A spindle rises through a slot in a wafer pre-aligner's lid and travels along it. Three overlapping sheets keep the slot shut; this is the lowest, and it rides with the spindle. Positions are in mm from the spindle's axis and the sheet's seat.

- Seat: the spindle's cap, 42 square, with four M3 screws on a 31 mm square. A fixed neck, 22 across, rises through the sheet.
- Above it slides a leaf, its underside 3 over the seat, with a window 46 wide in x and 66 long in y.
- Against that leaf the spindle moves ±10 in x and ±20 in y. The window must stay covered with 5 or more of overlap.
- After those 20 the sheet pushes the leaf along by two lips, 160 apart inside, which reach from the leaf to below the seat. Up to two leaves move, 1 N each, at 40 mm/s.
- The sheet must be earthed and shed no particles. 300 a year.

The leaf's window and lips give the outline.

- **Length:** 160 - 2 × 20 = 120 mm, so the ends meet the lips after 20 mm. At that point the window is still overlapped by (120 - 66) / 2 - 20 = 7 mm.
- **Width:** 46 + 2 × (10 + 5) = 76 mm, which keeps 5 mm of overlap at the end of the x travel.

There are 3 mm between seat and leaf. A 2 mm sheet leaves 1 mm free, so the screw heads have to lie flush. The cone of an M3 head, 1.65 mm high, runs out to 6.3 mm. In countersinks 5.6 mm wide, which just take the head's rim, the heads would stand up to (6.3 - 5.6) / 2 = 0.35 mm proud and leave 0.65 mm under the leaf. So the countersinks are 6.4 mm wide; they are 1.5 mm deep and leave 0.5 mm of straight hole.

The middle hole is 23 mm, 0.5 mm clear around the neck.

Pushing two leaves of 1 N each asks little strength, so I laser-cut the sheet from light 5052-H32. It is tumbled to take off burrs that could shed, then anodised with the countersinks bare for the earth.

CAD program (OpenSCAD, mm):

```openscad
// Slot shield. Travels with the spindle in X and Y, under the lower leaf's window, and pushes that leaf by its lips.

$fn = 96;

M3_CLEARANCE = 3.4;
CROSS_SINK = 6.4;  // sinks an ISO 7046 M3 head flush: its cone runs out to 6.3
MOTOR_PITCH = 31;
NECK_D = 22;
SHIELD = [76, 120];
SHIELD_T = 2;
CORNER_R = 4;
eps = 0.01;

// A plate centred on the origin, its corners rounded.
module pad(size, thickness, radius) {
    linear_extrude(thickness)
        offset(r = radius)
            square([size[0] - 2 * radius, size[1] - 2 * radius], center = true);
}

// A through hole with a 90 degree countersink in the top face.
module seat(d, mouth, thickness) {
    lead_in = (mouth - d) / 2;
    translate([0, 0, -eps])
        cylinder(d = d, h = thickness + 2 * eps);
    translate([0, 0, thickness - lead_in])
        cylinder(r1 = d / 2, r2 = mouth / 2 + eps, h = lead_in + eps);
}

module shield() {
    difference() {
        pad(SHIELD, SHIELD_T, CORNER_R);

        translate([0, 0, -eps])
            cylinder(d = NECK_D + 1, h = SHIELD_T + 2 * eps);

        for (x = [-1, 1], y = [-1, 1])
            translate([x * MOTOR_PITCH / 2, y * MOTOR_PITCH / 2, 0])
                seat(M3_CLEARANCE, CROSS_SINK, SHIELD_T);
    }
}

shield();
```
